Design the fixed outer knuckle of a small sprung hinge, which also limits how far its flap opens. Datum: the hinge axis, at the face towards the moving knuckle. A 3 mm hinge pin enters 10.1 mm from that face and must not show outside. The knuckle stands on a flat seat 9 mm below the axis. One M3 screw comes up through the seat, 5 mm to the flap's side of the axis and 9.2 mm from the datum face, and reaches about 5 mm in. A 2 mm steel pin in the moving knuckle sticks 1.8 mm past the datum face, 4.5 mm from the axis. It stands at 110° with the flap shut, measured from the side away from the flap, and must stop at 20°. When shut, the flap must rest on its rubber and not on this pin. A hand may push the open flap with 10 N at 30 mm. Make 100 a year.

The stop sees the most load: 10 N x 30 mm / 4.5 mm = 67 N on the small pin. Over 2 x 1.8 mm that is 19 MPa, easy for 6061 aluminium, which also takes the M3 thread directly. I mill it from solid.

The body is a 7 mm radius round the axis, running down into a flat foot, and is 12.4 mm long. The hinge pin's seat is a blind 3.1 mm hole 10.3 mm deep, so the outer face stays closed.

A curved groove, 2.5 mm wide and 2.2 mm deep, takes the stop pin. Its lower end catches the pin at 20°. The other end lies about 8° beyond the shut position, so the flap reaches its rubber first. Between groove and outside 1.25 mm of metal remains. The foot is drilled 7.5 mm deep and threaded for 5.8 mm.

The model, in CadQuery:

```python
"""Stop knuckle."""

from math import asin, atan2, cos, dist, pi, radians, sin
import cadquery as cq

SEAT_Z = 12.5
HINGE, HINGE_R, HINGE_HALF, MIDDLE_HALF, KNUCKLE_GAP = (139, 21.5), 7, 27.3, 14.7, 0.2
KNUCKLE_L = HINGE_HALF - MIDDLE_HALF - KNUCKLE_GAP
KNUCKLE_IN, KNUCKLE_FOOT = -10.3, SEAT_Z - HINGE[1]
KNUCKLE = [(0, 0, HINGE_R), (KNUCKLE_IN + 1.5, -4.5, 1.5), (KNUCKLE_IN + 0.5, KNUCKLE_FOOT + 0.5, 0.5), (0.5, KNUCKLE_FOOT + 0.5, 0.5)]
PIN_BORE = 3.1
PIN_BORE_DEPTH = 10.3
KNUCKLE_SCREW_X = -5
KNUCKLE_SCREW_Y = 24.1
KNUCKLE_TAP = (3, 2.5, 5.8, 7.5)
STOP_R = 4.5
STOP_ANGLE = 110
FLAP_SWING, GROOVE_W, GROOVE_DEPTH = 90, 2.5, 2.2
GROOVE_ARC = (STOP_ANGLE - FLAP_SWING + 3.2, STOP_ANGLE + 5)


def wrap(circles):
    """The outline of a band laid anticlockwise round (x, y, r)."""
    ahead = circles[1:] + circles[:1]
    ways = [atan2(b[1] - a[1], b[0] - a[0]) - asin((b[2] - a[2]) / dist(a[:2], b[:2])) for a, b in zip(circles, ahead)]
    touch = lambda c, way: (c[0] + c[2] * sin(way), c[1] - c[2] * cos(way))
    outline = cq.Workplane("XY").moveTo(*touch(circles[0], ways[-1]))
    for here, there, come, go in zip(circles, ahead, ways[-1:] + ways, ways):
        turn = (go - come) % (2 * pi)
        outline = outline.threePointArc(touch(here, come + turn / 2), touch(here, go)).lineTo(*touch(there, go))
    return outline.close()


def bore(d, depth, lead=0.3):
    """A hole along z with a 90 degree lead-in and a drill point."""
    return (
        cq.Workplane("XZ")
        .polyline([(0, 0), (d / 2 + lead, 0), (d / 2, lead), (d / 2, depth), (0, depth + 0.3 * d)])
        .close()
        .revolve(360, (0, 0), (0, 1))
    )


SCREW_FROM_INNER = KNUCKLE_SCREW_Y - MIDDLE_HALF - KNUCKLE_GAP


def foot_thread(x, z, tap):
    thread, drill, thread_depth, drill_depth = tap
    return (
        cq.Workplane("XY", origin=(x, KNUCKLE_FOOT, z))
        .polyline([
            (0, 0),
            (thread / 2, 0),
            (thread / 2, thread_depth),
            (drill / 2, thread_depth),
            (drill / 2, drill_depth),
            (0, drill_depth + 0.3 * drill),
        ])
        .close()
        .revolve(360, (0, 0), (0, 1))
    )


def arc_slot(r, start, end, width):
    """A round-ended slot along an arc about the origin."""
    at = lambda radius, angle: (radius * cos(radians(angle)), radius * sin(radians(angle)))
    inner, outer, middle = r - width / 2, r + width / 2, (start + end) / 2
    # the middle of each round end lies half a width beyond the end of the arc
    (sx, sy), (ex, ey) = at(r, start), at(r, end)
    (ax, ay), (bx, by) = at(width / 2, start - 90), at(width / 2, end + 90)
    return (
        cq.Workplane("XY")
        .moveTo(*at(outer, start))
        .threePointArc(at(outer, middle), at(outer, end))
        .threePointArc((ex + bx, ey + by), at(inner, end))
        .threePointArc(at(inner, middle), at(inner, start))
        .threePointArc((sx + ax, sy + ay), at(outer, start))
        .close()
    )


# An outer knuckle along z, with the blind seat of the hinge pin in its inner face.
knuckle = (
    wrap(KNUCKLE)
    .extrude(KNUCKLE_L)
    .cut(bore(PIN_BORE, PIN_BORE_DEPTH))
    .cut(foot_thread(KNUCKLE_SCREW_X, SCREW_FROM_INNER, KNUCKLE_TAP))
    .cut(arc_slot(STOP_R, *GROOVE_ARC, GROOVE_W).extrude(GROOVE_DEPTH))
)

result = knuckle
```
